Compressed air squeezes this part to pump acids; a rod then draws it open. Datum: its seat on the pump's head, z towards the moving end, at mid-stroke; mm.

- Head: recess 146 × 4.9 deep, with a ring groove 111.9/100.1 × 3.6 below z 0 to seal in. A 100.1 spigot reaches z 7, and a 97 tower z 21.
- A cylinder of 128 bore surrounds the part and clamps its edge on the head. Head and cylinder each hold an O-ring 130 × 2.5 against that edge, in a groove 135/128 × 1.9 deep.
- Moving end: two half rings, 4 thick with 94.8 bore, enter from the side at z 89. A plate with a recess 106 × 6 covers the end from z 93 to 99; an 8 stud stands 1 proud in its middle.
- Stroke ±9, stops at ±11; at least 167 mL a stroke, 120 a minute.
- Air to 0.5 MPa outside, also with no liquid inside when cold.
- Hot acids and alkalis to 100 °C (HF, H2SO4, H2O2, NH4OH); no metal or rubber.
- 600 a year.

The part must flex, seal and resist every listed chemical, so it is turned in one piece from PTFE bar, with the folds grooved from outside and inside in turn.

At 124 mm outside and 100 mm inside, the effective area is π × 56² = 9852 mm², or 177 mL over 18 mm. The folds clear the cylinder by 2 mm.

The leaves are 1.5 mm thick over a free span of 8 mm. With 0.5 MPa outside and nothing inside they see 0.5 × 8² / (2 × 1.5²) = 7.1 MPa, below the 10 to 12 MPa at which cold PTFE yields. Hot PTFE yields lower, so a hot dry stall must be avoided. There are 13 folds; at the stop each closes by 0.85 mm, so the 1.5 mm gaps stay open. The grooves have round roots.

A tongue 112/100 is 0.1 mm tight on each diameter of the head's groove. At the moving end a 94 mm neck takes the half rings, and a 105.6 mm rim lets them pull.

The part in build123d (millimetres):

```python
"""Bellows. The tongue under the flange is tight in the head's groove on both flanks, and seals the liquid whatever the load that clamps the flange.
An O-ring under the flange backs it up, one above keeps the air in, and the flange's edge between them is open to the room."""

from build123d import *

ROOM = 0.4
HOT_ROOM = 1.2
EDGE = 0.5
CYL_BORE = 128
BELLOWS_D, BELLOWS_BORE, FOLDS, LEAF, GAP, CREST = 124, 100, 13, 1.5, 1.5, 2
FLANGE_D, FLANGE_T, FOLDS_FROM, TONGUE_D, TONGUE_H = 146, 5, 7, 112, 3.5
END_T, NECK_D, RING_T, RIM_D, RIM_T, STUD_ROOM_H = 4, 94, 4, 106, 6, 2
FOLD_PITCH, FOLD_DEPTH = 2 * (LEAF + GAP), (BELLOWS_D - BELLOWS_BORE) / 2 - CREST
FOLDS_TO = FOLDS_FROM + FOLDS * FOLD_PITCH
FOLD_CUTS = [FOLDS_FROM + (GAP + i * FOLD_PITCH) / 2 for i in range(2 * FOLDS + 1)]  # from outside and inside in turn
NECK_Z = FOLDS_TO + END_T
BELLOWS_L = NECK_Z + RING_T + RIM_T
ROD_D = 12
ON, UNDER = (Align.CENTER, Align.CENTER, Align.MIN), (Align.CENTER, Align.CENTER, Align.MAX)


def section(*points):
    """Half section of a round piece, from (diameter, z) points."""
    with BuildSketch(Plane.XZ) as half:
        Polygon(*[(d / 2, z) for d, z in points], align=None)
    return half.sketch


def recess(inner, outer, z, height):
    """Cuts a ring or, with inner 0, a bore about the axis."""
    revolve(section((inner, z), (outer, z), (outer, z + height), (inner, z + height)), Axis.Z, mode=Mode.SUBTRACT)


with BuildPart() as p:
    Cylinder(BELLOWS_D / 2, FOLDS_TO, align=ON)
    Cylinder((RIM_D - ROOM) / 2, BELLOWS_L, align=ON)
    Cylinder((CYL_BORE - HOT_ROOM) / 2, FOLDS_FROM, align=ON)
    Cylinder((FLANGE_D - ROOM) / 2, FLANGE_T, align=ON)
    Cylinder(TONGUE_D / 2, TONGUE_H, align=UNDER)
    recess(0, BELLOWS_BORE, -TONGUE_H, TONGUE_H + FOLDS_TO)
    chamfer(p.edges().group_by(Axis.Z)[0], EDGE)
    recess(0, ROD_D, BELLOWS_L, -STUD_ROOM_H)  # clears the rod's tip
    recess(NECK_D, RIM_D, NECK_Z, RING_T)
    with BuildSketch(Plane.XZ), Locations(*[((BELLOWS_BORE if i % 2 else BELLOWS_D) / 2, z) for i, z in enumerate(FOLD_CUTS)]):
        SlotOverall(2 * FOLD_DEPTH, GAP)
    revolve(axis=Axis.Z, mode=Mode.SUBTRACT)

result = p.part
```
